Four of these cross-members go into each sheet-steel machine hood, 1.1 m long. Three lie under the roof and one inside the front lip of the canopy. They hold the two end walls at their distance and keep the sheet from sagging.

- Clear distance between the end walls: 1,094 mm.
- Roof places: against the underside of the 3 mm skin, centred 130, 290 and 450 mm from the rear face. A signal lamp's 22 mm nut sits 195 mm from the rear and must stay reachable.
- Lip place: in the corner between the 3 mm fascia and the 3 mm lip, which is 40 mm deep on the outside.
- Worst load: a person leaning on the lip with 300 N at mid-length. It should give less than 1 mm.
- Closed in by welding at both ends, then painted with the hood.
- The cabinet under the hood is welded from 40 x 40 x 5 mm square tube, with M6 threads in its wall.
- 400 a year.

Give under a leaning person decides the section. A 40 x 40 x 5 mm S235 square tube has a second moment of about 135,000 mm⁴. With 300 N at mid-span it bends 300 × 1,094³ / (48 × 210,000 × 135,000) = 0.29 mm, even if the ends are taken as free to tilt.

A thinner wall would also pass; at 5 mm each rail weighs nearly 6 kg. The 5 mm wall stays because the cabinet needs it for its threads, and one tube then serves both.

Square tube lies flat against the roof, and against both fascia and lip in the front corner, where it is stitched to the skin. Under the roof, the tubes at 130 and 290 mm leave 120 mm between them for the lamp's nut.

Each is sawn square to 1,094 mm. A single 4.5 mm hole at mid-length vents the tube during welding. All four are identical.

The model, in FreeCAD:

```python
"""Hood rail. Ties the end walls together, and stiffens the roof and the canopy's lip

It is drawn along y about its own middle. x points to the hood's front, so the vent looks to the rear, clear of the skin.
"""

import FreeCAD as App
import Part
from FreeCAD import Vector

LENGTH = 1100
MID = LENGTH / 2
TUBE, TUBE_R = 40, 6
TUBE_WALL = 5  # hot-finished section 40 x 40 x 5 to EN 10210
HALF = TUBE / 2
VENT = 4.5
SKIN = 3


def pad(width, height, y0, y1, radius):
    """A rectangle, its corners rounded, from y0 to y1."""
    box = Part.makeBox(width, y1 - y0, height, Vector(-width / 2, y0, -height / 2))
    corners = [e for e in box.Edges if abs(e.CenterOfMass.x) > width / 4 and abs(e.CenterOfMass.z) > height / 4
               and abs(e.CenterOfMass.y - (y0 + y1) / 2) < 0.01]
    return box.makeFillet(radius, corners)


def tube(start, end):
    outside = pad(TUBE, TUBE, start, end, TUBE_R)
    inside = pad(TUBE - 2 * TUBE_WALL, TUBE - 2 * TUBE_WALL, start, end, TUBE_R - TUBE_WALL)
    return outside.cut(inside)


part = tube(SKIN - MID, MID - SKIN)
vent = Part.makeCylinder(VENT / 2, HALF, Vector(-HALF, 0, 0), Vector(1, 0, 0))

result = part.cut(vent)
Part.show(result)
```
